A machine's plinth has a folded beam, open below, into which an outrigger slides from each end. Each outrigger passes through two guides, 301 mm apart, that keep it straight. Design the guide; it is the same at all four places, and 1,200 are needed a year.

Heights are from the floor, widths from the middle of the beam.

- Inside, the beam is 272 mm wide. The underside of its top is at 184 mm, with inside bends of 4 mm radius, and its lower edges are at 5 mm. The beam is mild steel.
- The outrigger is an 80 x 100 mm tube with 8 mm corners. Its centre is 10 mm off the middle and its top at 176 mm.
- It is pushed in by hand, painted, and then locked by screws of its own.
- Should those screws slacken, a push at the tip loads the outer guide with 2.6 kN upward.

A plate across the whole beam does two jobs: it guides the tube, and it ties the beam's two sides together so they can't spread. It is laser cut from 4 mm S235, 272 mm wide and 179 mm high, with the top corners rounded 4.5 mm to clear the beam's bends.

The window is 83 x 103 mm, which leaves 1.5 mm on each side of the tube. The 0.5 mm that an 81 x 101 mm window leaves would be too little: a cold-formed tube 80 mm wide may measure 80.8 mm, and paint on tube and window adds some 0.3 mm, so 81.1 mm would have to pass through 81 mm, before any bulge of the tube's sides. In 83 mm, 1.9 mm is left for that. The gap is 0.5 mm above the tube and 2.5 mm below it, as the screws hold the tube's top at 176 mm. Its 4 mm corners stay clear of the tube's 8 mm ones.

Above the window only 7.5 mm of plate remains. The tube's edge pressure is small: 2,600 N on 64 x 4 mm is 10 MPa. But the push is upward and nothing stands above the beam's top, so strip and top bend together across the window. Held at both ends by the plate's sides, over 83 mm, they take 21,600 N mm. The strip with some 14 mm of the top's sheet has a section modulus of 115 mm³, which gives 190 MPa, under the steel's 235. The strip alone has 37.5 mm³ and would yield, so the plate must be welded to the beam's top along the window too. Below, a strip of 68.5 mm closes the frame. The window sits 10 mm off the middle, so the plate must be turned the right way round before welding. The model below shows no welds.

The model, in FreeCAD:

```python
"""Outrigger guide."""

import FreeCAD as App
import Part
from FreeCAD import Vector

DECK = 188
DECK_T = 4
SKIRT_Z = 5
BEAM_FRONT = -620
BEAM_REAR = -900
OUTRIGGER_X = -750
OUTRIGGER_W = 80
OUTRIGGER_H = 100
OUTRIGGER_TOP = 176
WINDOW_PLAY = 3  # in width and in height, for the tube's tolerance and paint
WINDOW_TOP_GAP = 0.5  # the rest of the height's play lies below the tube


def window(place, w, h, depth, r=2):
    """A cut-out with round corners, from the face at place inward."""
    box = Part.makeBox(depth, w, h, place - Vector(depth, w / 2, h / 2))
    corners = [e for e in box.Edges if abs(e.CenterOfMass.x - (place.x - depth / 2)) < 0.01
               and abs(e.Length - depth) < 0.01]
    return box.makeFillet(r, corners)


def bulkhead(width):
    """Fills the inside of a folded beam."""
    w, h = width - 2 * DECK_T, DECK - DECK_T - SKIRT_Z
    plate = Part.makeBox(DECK_T, w, h, Vector(0, -w / 2, SKIRT_Z))
    top_corners = [e for e in plate.Edges if abs(e.CenterOfMass.x - DECK_T / 2) < 0.01
                   and abs(e.CenterOfMass.z - (DECK - DECK_T)) < 0.01
                   and abs(e.Length - DECK_T) < 0.01]
    return plate.makeFillet(DECK_T + 0.5, top_corners)


BEAM_X = (BEAM_FRONT + BEAM_REAR) / 2

guide = bulkhead(BEAM_FRONT - BEAM_REAR)
width, height = OUTRIGGER_W + WINDOW_PLAY, OUTRIGGER_H + WINDOW_PLAY
place = Vector(DECK_T, BEAM_X - OUTRIGGER_X, OUTRIGGER_TOP + WINDOW_TOP_GAP - height / 2)
guide = guide.cut(window(place, width, height, DECK_T, 4))

result = guide
Part.show(result)
```
